When a small quadrotor hits a wall, each arm folds upwards at a knee, from 10.6° in flight to 70°. Design the flexible joint of that knee. It links two floor tiles whose stiff skins end 0.5 mm either side of the hinge line; the joint may use the line from the arm's vertex out to 15 mm. It is gripped between adhesive sheets inside the tiles, where it may reach 14 mm from the line. The strip within 4 mm of the arm's long hinge line belongs to other hinges, except near the vertex, where a 45° diagonal shares it with this joint. A 1 mm peg of the arm's stop passes through the inner tile and the film in it, 4 mm from the knee's line and 5.6 mm along it from the vertex. At full thrust the joint is pulled across its line with about 1 N. Four go into each craft, and ten craft are built a year.

The joint must turn easily yet hold a steady pull. A 0.025 mm PET film does both. It is laser-cut as a field of the frame's core sheet, laminated flat and creased to 10.6°, the angle at which it spends its flying life.

It crosses the gap in one unbroken span from 2.7 to 15 mm along the line. Unlike a joint that only has to swing, this one takes the pull, so I cut no window in it: 1 N / (12.3 × 0.025) = 3.3 MPa. The first 2.7 mm stay open, because the arm's other folds meet there.

The leaves run 14 mm into both tiles, so the adhesive grips far more film than the hinge line needs. A 0.15 mm slit parts each leaf from its neighbours: diagonally out from the vertex, then along the 4 mm line. At their outer edges the leaves follow the tiles. A 1.2 mm hole in the inner leaf lets the stop's peg through.

The part in build123d (millimetres):

```python
"""Knee hinge film."""

from collections import namedtuple
from math import acos, asin, atan, cos, degrees, radians, sin, tan
from build123d import *

FILM = 0.025
WIDE_GAP, NARROW_GAP = 0.9, 0.5  # from a hinge line to the skins, which stay 0.25 apart in folds of 110 and 70 degrees
CREASE = 0.05  # the film is as long as the flat gap, and is creased sharp on the hinge line, about which it then turns
RELIEF = 0.6  # off the tiles' corners at the vertex
FILM_CLEAR = 2.7  # the film is cut away so far round the vertex
WEB_LAP = 0.6  # the bare film of a hinge runs square so far past the gap
PARTING, PARTING_AT, KNEE_FIELD, SEAM_FIELD, HUB_FIELD = 0.15, 4, 14, 7, 16
KEY_HOLE = 1.2  # for the stop's pegs and for locating pins; one keys the mount's glue
ARMS = range(4)
VERTEX = 52  # where the four hinges meet
ARM_START = 22
SECTOR = 85  # of each wall at the vertex
WEDGE = 180 - 2 * SECTOR  # bare film between the walls of the flat blank, which is pleated out
TRIM = 13  # the inner wall's top edge points at the centre
FLIGHT = 110  # the walls on their stops
FLOOR_W, KNEE_W, TIP_W = 10.5, 15, 4.5
KNEE_START, KNEE_RAMP, KNEE_END = 43, 2.5, 3
WAIST = (8, 9)  # where the outer floor's taper starts: along, across
OUTER_L = 29
STEP_R, KNEE_R, WAIST_R, HUMP_R = 1.5, 3, 4, 2.5
WALL_H = 9
HUMP_H, HUMP_FROM, HUMP_TO, HUMP_FOOT = 10.6, 2.6, 6, 7.5
WALL_WAIST, WALL_TIP = (10.4, 5.3), 2.5
INNER_WINDOW, OUTER_WINDOW = (34, 43), (7, 15)  # the film is cut out of the long hinges here, which softens them
SEAM_START, TOOTH_W, TOOTH_PITCH, TOOTH_GAP, TEETH = 2, 1.4, 1.7, 0.2, 4
SEAM_END = SEAM_START + (TEETH - 1) * TOOTH_PITCH + TOOTH_W
STOP_PEGS = [(-4, y) for y in (-2.4, -5.6)]  # from the vertex
ARM_PINS = [(x, -6) for x in (25, 35)]  # two pins hold each arm in line on the ground tile while it is stuck down
MOUNT_KEY_AT = (19, -3.2)
LINK_L, LINK_END, LINK_HEEL, LINK_THROAT = 36, 2.6, (3.4, 14.3), (6, 5)
LINK_HINGE = 23  # where its hinge on the wall starts
LINK_WAIST = 18
HUB_IN, HUB_OUT = 5.8, 13  # its hinge on the hub
HUB_PLAY, SPOKE_END = 0.6, 2
PIN_D = 2
PIN_PLAY = 0.2
PLEAT_T = 4 * FILM  # its two leaves and the glue between them


def sind(a): return sin(radians(a))


def cosd(a): return cos(radians(a))


def tand(a): return tan(radians(a))


def polar(r, a): return Vector(r * cosd(a), r * sind(a))


def linkage(wall):
    """For the walls' angle: the outer floor's rise, the fold between the walls, the hub's turn, the links' rise, their fold on the wall."""
    knee = 2 * degrees(atan(tand(90 - SECTOR) / sind(wall)))
    seam = 2 * degrees(atan(cosd(SECTOR) / tand(wall)))
    hub = degrees(atan(tand(TRIM) * cosd(wall)))
    rise = degrees(asin(sind(TRIM) * sind(wall)))
    fold = -degrees(acos(sind(hub) * sind(TRIM) + cosd(hub) * cosd(TRIM) * cosd(wall)))
    return knee, seam, hub, rise, fold


KNEE, SEAM, HUB_TURN, LINK_RISE, LINK_FOLD = linkage(FLIGHT)
Hinge = namedtuple("Hinge", "line tiles spans angle gap wedge", defaults=[0])
AT_CENTRE, AT_VERTEX, AT_TRIM = Pos(0, 0), Pos(VERTEX, 0), Rot(0, 0, TRIM)
HINGES = {
    "Inner hinge film": Hinge(AT_CENTRE, ("Inner floor", "Inner wall"), [(ARM_START, INNER_WINDOW[0]), (INNER_WINDOW[1], VERTEX - FILM_CLEAR)], FLIGHT, WIDE_GAP),
    "Outer hinge film": Hinge(AT_VERTEX, ("Outer floor", "Outer wall"), [(FILM_CLEAR, OUTER_WINDOW[0]), (OUTER_WINDOW[1], OUTER_L)], FLIGHT, WIDE_GAP),
    "Knee hinge film": Hinge(AT_VERTEX * Rot(0, 0, -90), ("Inner floor", "Outer floor"), [(FILM_CLEAR, KNEE_W)], KNEE, NARROW_GAP),
    "Wall hinge film": Hinge(AT_VERTEX * Rot(0, 0, SECTOR), ("Outer wall", "Inner wall"), [(SEAM_START, SEAM_END)], SEAM, NARROW_GAP, WEDGE),
    "Link hinge film": Hinge(AT_TRIM, ("Inner wall", "Link"), [(LINK_HINGE, LINK_L)], LINK_FOLD, WIDE_GAP),
    "Hub hinge film": Hinge(AT_TRIM * Rot(0, 0, 90), ("Link", "Hub"), [(HUB_IN, HUB_OUT)], LINK_RISE, NARROW_GAP),
}


def near(sketch, point):
    return sketch.vertices().sort_by_distance((*point, 0))[0]


def inner_floor_outline():
    end = VERTEX - NARROW_GAP
    with BuildSketch() as tile:
        Polygon((ARM_START, -WIDE_GAP), (ARM_START, -FLOOR_W), (KNEE_START - KNEE_RAMP, -FLOOR_W), (KNEE_START, -KNEE_W), (end, -KNEE_W), (end, -WIDE_GAP), align=None)
        chamfer(near(tile, (end, -WIDE_GAP)), RELIEF)
        fillet(near(tile, (KNEE_START, -KNEE_W)), STEP_R)
        with Locations(*[(VERTEX + x, y) for x, y in STOP_PEGS], *ARM_PINS):
            Circle(KEY_HOLE / 2, mode=Mode.SUBTRACT)
    return tile.sketch


def outer_floor_outline():
    waist = (WAIST[0], -WAIST[1])
    with BuildSketch() as tile:
        Polygon((NARROW_GAP, -WIDE_GAP), (NARROW_GAP, -KNEE_W), (KNEE_END, -KNEE_W), waist, (OUTER_L, -TIP_W), (OUTER_L, -WIDE_GAP), align=None)
        chamfer(near(tile, (NARROW_GAP, -WIDE_GAP)), RELIEF)
        fillet(near(tile, (KNEE_END, -KNEE_W)), KNEE_R)
        fillet(near(tile, waist), WAIST_R)
        with Locations(MOUNT_KEY_AT):
            Circle(KEY_HOLE / 2, mode=Mode.SUBTRACT)
    return tile.sketch


def seam_edge(height):
    """How far from the vertex a wall's edge lies at that height, beside the hinge between the walls."""
    return height / tand(SECTOR) + NARROW_GAP / sind(SECTOR)


def teeth(first):
    """Every second tooth of the seam, for a hinge line that runs along x."""
    with BuildSketch() as row:
        with Locations(*[(SEAM_START + i * TOOTH_PITCH, TOOTH_GAP if first else -TOOTH_GAP) for i in range(first, TEETH, 2)]):
            Rectangle(TOOTH_W, NARROW_GAP, align=(Align.MIN, Align.MIN if first else Align.MAX))
    return row.sketch


def inner_wall_outline():
    drop = WIDE_GAP / cosd(TRIM)
    corner = (VERTEX - seam_edge(WIDE_GAP), WIDE_GAP)
    with BuildSketch() as tile:
        Polygon((ARM_START, WIDE_GAP), corner, (VERTEX - seam_edge(WALL_H), WALL_H), ((WALL_H + drop) / tand(TRIM), WALL_H), (ARM_START, ARM_START * tand(TRIM) - drop), align=None)
        chamfer(near(tile, corner), RELIEF)
        add(AT_VERTEX * Rot(0, 0, SECTOR + WEDGE) * teeth(1))
    return tile.sketch


def outer_wall_outline():
    corner = (seam_edge(WIDE_GAP), WIDE_GAP)
    with BuildSketch() as tile:
        Polygon(corner, (OUTER_L, WIDE_GAP), (OUTER_L, WALL_TIP), WALL_WAIST, (HUMP_TO, HUMP_H), (HUMP_FROM, HUMP_H), (seam_edge(HUMP_FOOT), HUMP_FOOT), align=None)
        chamfer(near(tile, corner), RELIEF)
        fillet([near(tile, (HUMP_FROM, HUMP_H)), near(tile, (HUMP_TO, HUMP_H))], HUMP_R)
        fillet(near(tile, WALL_WAIST), WAIST_R)
        add(Rot(0, 0, SECTOR) * teeth(0))
    return tile.sketch


def link_outline():
    with BuildSketch() as tile:
        Polygon((NARROW_GAP, HUB_IN), LINK_THROAT, (LINK_WAIST, WIDE_GAP), (LINK_L, WIDE_GAP), (LINK_L, LINK_END), LINK_HEEL, (NARROW_GAP, HUB_OUT), align=None)
    return tile.sketch


def hub_outline():
    spoke = [Vector(HUB_IN - HUB_PLAY, NARROW_GAP), Vector(HUB_OUT, NARROW_GAP), Vector(HUB_OUT, SPOKE_END), Vector(LINK_THROAT) - Vector(0, HUB_PLAY)]
    with BuildSketch() as tile:
        Polygon(*[p.rotate(Axis.Z, 90 * k) for k in ARMS for p in spoke], align=None)
        Circle((PIN_D + PIN_PLAY) / 2, mode=Mode.SUBTRACT)
    return tile.sketch


BLANK = {
    "Inner floor": (inner_floor_outline, AT_CENTRE),
    "Inner wall": (inner_wall_outline, AT_CENTRE),
    "Outer floor": (outer_floor_outline, AT_VERTEX),
    "Outer wall": (outer_wall_outline, AT_VERTEX),
    "Link": (link_outline, AT_TRIM),
    "Hub": (hub_outline, AT_TRIM),
}


def flat_tile(name):
    outline, place = BLANK[name]
    return place * outline()


def partings():
    """The corners of each slit between the core's fields, in one arm of the flat blank and in the hub beside its spoke."""
    slits = [[Vector(VERTEX + way * x, side * y) for x, y in ((0, 0), (PARTING_AT, PARTING_AT), (reach, PARTING_AT), (reach, edge))]
             for reach, side, edge in ((KNEE_FIELD, -1, KNEE_W), (SEAM_FIELD, 1, HUMP_H)) for way in (1, -1)]
    slits.append([Vector(x, x * tand(TRIM / 2)) for x in (ARM_START - RELIEF, VERTEX - SEAM_FIELD)])
    slits.append([polar(HUB_FIELD, TRIM), polar(HUB_FIELD, TRIM) + polar(HUB_OUT, TRIM + 90)])
    slits.append([Vector(0, 0), polar(HUB_IN - HUB_PLAY / 2, TRIM + 90)])
    return slits


def leaf_outline(hinge, tile):
    """The part of a tile's core that belongs to the hinge, in the flat blank."""
    with BuildSketch() as core:
        add(flat_tile(tile))
        with BuildLine():
            for slit in (*partings(), [p.rotate(Axis.Z, 90) for p in partings()[-1]]):
                Polyline(*slit)
        trace(line_width=PARTING, mode=Mode.SUBTRACT)
    middle = (hinge.line * Pos(sum(hinge.spans[0]) / 2, 0)).position
    return min(core.faces(), key=lambda face: face.distance_to(middle))


hinge = HINGES["Knee hinge film"]

web = hinge.gap + WEB_LAP
with BuildPart() as film:
    for start, end in hinge.spans:
        with BuildLine(Plane.YZ.offset(start)):
            FilletPolyline((-web, 0), (0, 0), (web * cosd(hinge.angle), web * sind(hinge.angle)), radius=CREASE + FILM / 2)
        with BuildSketch(Plane.XZ.offset(web)):
            with Locations((start, 0)):
                Rectangle(end - start, FILM, align=(Align.MIN, Align.CENTER))
        sweep()
    for tile, wedge, angle in zip(hinge.tiles, (0, hinge.wedge), (0, hinge.angle)):
        leaf = Rot(angle, 0, 0) * (hinge.line * Rot(0, 0, wedge)).inverse() * leaf_outline(hinge, tile)
        extrude(leaf, amount=FILM / 2, both=True)
    # the pleat: the wedge is folded double and glued, and stands between the teeth as a rib that bears on both walls if the film gives
    if hinge.wedge:
        with BuildSketch(Plane.XZ.rotated((hinge.angle / 2, 0, 0))):
            Polygon((SEAM_START, 0), *[(x, -x * tand(hinge.wedge / 2)) for x in (SEAM_START, SEAM_END)], (SEAM_END, 0), align=None)
        extrude(amount=PLEAT_T / 2, both=True)

result = film.part
```
